- Two of these form the end walls of an upright shaft from which plastic blocks, 55 x 30 x 22 mm, are pushed out one at a time. 120 a year.
- Datum: deck surface, on the shaft's centre line.
- The shaft must be 32 mm deep in the direction of the push and hold a stack of seven blocks, 154 mm.
- The deck has M3 clearance holes at ±10 mm along the push.
- Front and rear plates, 3 mm thick, close the shaft from 24 mm up. They have M3 clearance holes at 46, 96 and 146 mm.
- The shaft is 58 mm wide between its end walls. The holes in the deck and in both plates lie 32 mm to either side of the centre line.
- A jammed block can press 113 N on the front plate's lower edge.
- Learners should see from the side how many blocks are left.

The shaft's depth is set by this part's width, so I make it 32 mm: a 30 mm block slides with 2 mm of play. The height is 160 mm for a stack of 154.

It is laser-cut from 6 mm 6061-T6, thick enough for M3 threads in its edges, and anodised. A window 13 x 132 mm shows the stack.

The threads limit that window. It leaves 9.5 mm on each side, and a 6 mm thread with its drill point goes 8 mm deep, so 1.5 mm of metal remains. Three threads in each long edge hold the front and rear plates.

Two more at ±10 mm in the bottom edge take screws from under the deck. In a jam each side gets 57 N at 24 mm. Tipping about its front edge, that pulls about 50 N on the rear screw, which M3 carries easily.

The model, in FreeCAD:

```python
"""Magazine side, drawn lying flat: x runs along the push from the shaft's middle, y up from the deck, and z through the thickness from one face."""

import FreeCAD as App
import Part
from FreeCAD import Vector

PITCH = {3: 0.5}
TAP_DRILL = {3: 2.5}
BLOCK = (30, 55, 22)
MAGAZINE_H = 160
MAGAZINE_T = 6
MAGAZINE_IN = (BLOCK[0] + 2, BLOCK[1] + 3)
X, Y, Z = Vector(1, 0, 0), Vector(0, 1, 0), Vector(0, 0, 1)


def tool(at, into, d, depth):
    """The room that a feature takes out."""
    core = TAP_DRILL[d] / 2
    end = depth + 2.5 * PITCH[d]
    thread = Part.makeCylinder(d / 2, depth)
    drill = Part.makeCylinder(core, end - depth, Vector(0, 0, depth))
    tip = Part.makeCone(core, 0, 0.6 * core, Vector(0, 0, end))
    room = thread.fuse([drill, tip]).removeSplitter()
    room.Placement = App.Placement(at, App.Rotation(Z, into))
    return room


def edge_taps(at, out, spots, size, t, depth=10):
    """Tapped holes in the middle of a plate's edge; the edge faces out, at that distance from the origin."""
    along = X if abs(out.y) > 0.5 else Y
    return [tool(out * at + along * s + Z * (t / 2), out * -1, size, depth) for s in spots]


def pair(pitch):
    return -pitch / 2, pitch / 2


MAGAZINE_FOOT = 20
MAGAZINE_SCREW_Z = (46, 96, 146)
MAGAZINE_SIDE_CUTS = edge_taps(0, Y * -1, pair(MAGAZINE_FOOT), 3, MAGAZINE_T, 8)
for out in (X, X * -1):
    MAGAZINE_SIDE_CUTS += edge_taps(MAGAZINE_IN[0] / 2, out, MAGAZINE_SCREW_Z, 3, MAGAZINE_T, 6)


def make_window(x, y, wide, high, radius, t):
    box = Part.makeBox(wide, high, t, Vector(x - wide / 2, y - high / 2, 0))
    corners = [e for e in box.Edges if e.BoundBox.ZLength > t / 2]
    return box.makeFillet(radius, corners)


def make_magazine_side():
    side = Part.makeBox(MAGAZINE_IN[0], MAGAZINE_H, MAGAZINE_T, Vector(-MAGAZINE_IN[0] / 2, 0, 0))
    side = side.cut(make_window(0, 86, 13, 132, 3, MAGAZINE_T))
    return side.cut(MAGAZINE_SIDE_CUTS)


result = make_magazine_side()
Part.show(result)
```
